- Hangs a gearmotor, with a wheel on its shaft, under a robot's platform. Ten a year.
- Datum: shaft axis at the gearbox's face; "out" is toward the wheel.
- Gearbox: 25 mm diameter, boss 7 mm across and 2.5 mm high, two M3 holes 17 mm apart on a level line through the axis, taking screws 5 mm long.
- Platform: underside 23 mm above the axis, 5 mm thick, its rim 3.5 mm inward of the face. Its M3 holes are 34 and 50 mm inward, 9 mm to each side.
- The wheel's rim turns around the outer end: it starts 1.5 mm out and is open to a radius of 26.2 mm.
- Landing load: 54 N upward at the wheel, 16 mm out. Motor torque up to 0.41 N·m.
- Dry rooms, with some scuffing from the floor.

An angle does this job: an upright against the gearbox's face and a 58 mm foot under the platform. Laser-cut mild steel, bent once, needs no tooling for ten pieces; oiled blackening is enough against rust in dry rooms.

When the wheel lands, the weakest section is the upright across the gearbox's holes: 54 N × 16 mm over 7.9 mm³ is 109 MPa, below the steel's yield. The sheet's 2 mm also leaves 3 mm of each 5 mm screw in the gearbox.

The boss pilots in a 7.3 mm hole, so the two screws clamp and don't have to locate. The bend has an inside radius of 2 mm. Its 4 mm outer curve takes off the corner that would otherwise touch the turning rim. Below the axis the upright ends in a 13 mm radius, which barely covers the gearbox and so costs almost no ground clearance.

The part in CadQuery (millimetres):

```python
"""Bracket."""

import cadquery as cq

AXLE_DROP = 23  # from the platform's underside
CLEAR = {2.5: 2.8, 3: 3.4, 4: 4.5}  # clearance holes
GEARBOX_HOLES = 17
BRACKET_T, BRACKET_R, BRACKET_W, BRACKET_FOOT, BOSS_HOLE = 2, 2, 26, 58, 7.3
BRACKET_ROWS, BRACKET_GAUGE = (34, 50), 18  # bolts, inward from the gearbox's face


def row(count, pitch):
    return [(k - (count - 1) / 2) * pitch for k in range(count)]


under = AXLE_DROP - BRACKET_T
bracket = (
    cq.Workplane("YZ")
    .moveTo(0, 0)
    .lineTo(under - BRACKET_R, 0)
    .tangentArcPoint((under, -BRACKET_R), relative=False)
    .lineTo(under, -BRACKET_FOOT)
    .lineTo(AXLE_DROP, -BRACKET_FOOT)
    .lineTo(AXLE_DROP, -BRACKET_R)
    .tangentArcPoint((under - BRACKET_R, BRACKET_T), relative=False)
    .lineTo(0, BRACKET_T)
    .close()
    .extrude(BRACKET_W / 2, both=True)
    .edges("|Y and <Z")
    .fillet(BRACKET_R)
    .union(cq.Workplane("XY").circle(BRACKET_W / 2).extrude(BRACKET_T))
)
bracket = (
    bracket.copyWorkplane(cq.Workplane("XY", origin=(0, 0, BRACKET_T)))
    .pushPoints([(0, 0)])
    .hole(BOSS_HOLE)
    .copyWorkplane(cq.Workplane("XY", origin=(0, 0, BRACKET_T)))
    .pushPoints([(x, 0) for x in row(2, GEARBOX_HOLES)])
    .hole(CLEAR[3])
    .copyWorkplane(cq.Workplane("XZ"))
    .pushPoints([(x, -d) for d in BRACKET_ROWS for x in row(2, BRACKET_GAUGE)])
    .hole(CLEAR[3])
)

result = bracket
```
